Each wheel of a small rover has a plastic gearmotor under the deck. A pad on the deck takes the weight; this part stops the gearbox from dropping, sliding or twisting. Measure from the deck's underside, on the gearbox's inner face, in line with its bolts.
- Gearbox: 18.6 mm thick, with two holes for M3 bolts, 3.75 and 21.25 mm down. Lock nuts, 5.5 mm across flats, end up on this part's side and must tighten without a spanner.
- Deck: two seats 3 mm high and 8.7 mm long, centred 10 mm to either side and 4.5 mm behind the gearbox face, each with an M3 insert.
- Room: a battery wall 10.8 mm behind the face, and a post 15.1 mm to one side.
- Loads: 15 N downward, and a stall of 0.12 N m about the shaft, 20.5 mm to one side.
- Four a year, the same part at every wheel.

The bolts sit in a vertical line and the deck screws to either side, which suggests a post with two ears. The post is 11 mm wide and rises between the deck's seats with 0.15 mm of play on each side, so it can't turn.

A 5.7 mm channel down its back holds both lock nuts by their flats, and the bolts are tightened from the gearbox side. A 1.8 mm web remains under the nuts.

The stall adds 0.12 / 0.0205 = 6 N to the 15 N. Even if one 4 mm ear carries all 21 N, 4.5 mm from the post, it sees only 4 MPa. Span and depth, 29 and 9 mm, stay clear of the battery's post and wall.

I print it solid in PETG on its gearbox face. The layers then run along post and ears, and the load doesn't pull them apart. It is symmetrical, so it fits all four wheels.

The part in FreeCAD (millimetres):

```python
"""Motor bracket. Hangs from the deck (z = 0); the gearbox is bolted to the face x = 0"""

import FreeCAD as App
import Part
from FreeCAD import Vector

SIDES = (-1, 1)
M3_CLEAR = 3.4
WHEEL_D = 60
AXLE_Z = WHEEL_D / 2
CHASSIS_H = 35
CLEARANCE = AXLE_Z - CHASSIS_H / 2
DECK_T = 5
DECK_Z = CLEARANCE + CHASSIS_H
CEILING_Z = DECK_Z - DECK_T
BOSS_H = 3
MOTOR_BOLT_PITCH = 17.5
BRACKET_T, BRACKET_WEB, BRACKET_POST, BRACKET_H = 9, 1.8, 11, 26
BRACKET_SPAN, BRACKET_EAR, BRACKET_SCREW_Y, NUT_CHANNEL = 29, 4, 10, 5.7

post = Part.makeBox(BRACKET_T, BRACKET_POST, BRACKET_H,
                    Vector(-BRACKET_T, -BRACKET_POST / 2, -BRACKET_H - 0.2))
post = post.makeChamfer(0.8, [e for e in post.Edges if e.BoundBox.XLength > BRACKET_T / 2])
ears = Part.makeBox(BRACKET_T, BRACKET_SPAN, BRACKET_EAR,
                    Vector(-BRACKET_T, -BRACKET_SPAN / 2, -BOSS_H - BRACKET_EAR))
bracket = post.fuse(ears).removeSplitter()

# The channel keeps both nuts from turning
channel = Part.makeBox(BRACKET_T, NUT_CHANNEL, 3 * BRACKET_H,
                       Vector(-BRACKET_WEB - BRACKET_T, -NUT_CHANNEL / 2, -3 * BRACKET_H / 2))
bracket = bracket.cut(channel)

for j in SIDES:
    motor_hole = Part.makeCylinder(
        M3_CLEAR / 2, BRACKET_T + 2,
        Vector(-BRACKET_T - 1, 0, AXLE_Z - CEILING_Z + j * MOTOR_BOLT_PITCH / 2),
        Vector(1, 0, 0))
    screw_hole = Part.makeCylinder(
        M3_CLEAR / 2, BRACKET_H,
        Vector(-BRACKET_T / 2, j * BRACKET_SCREW_Y, -BRACKET_H))
    bracket = bracket.cut(motor_hole).cut(screw_hole)

result = bracket.removeSplitter()
Part.show(result)
```
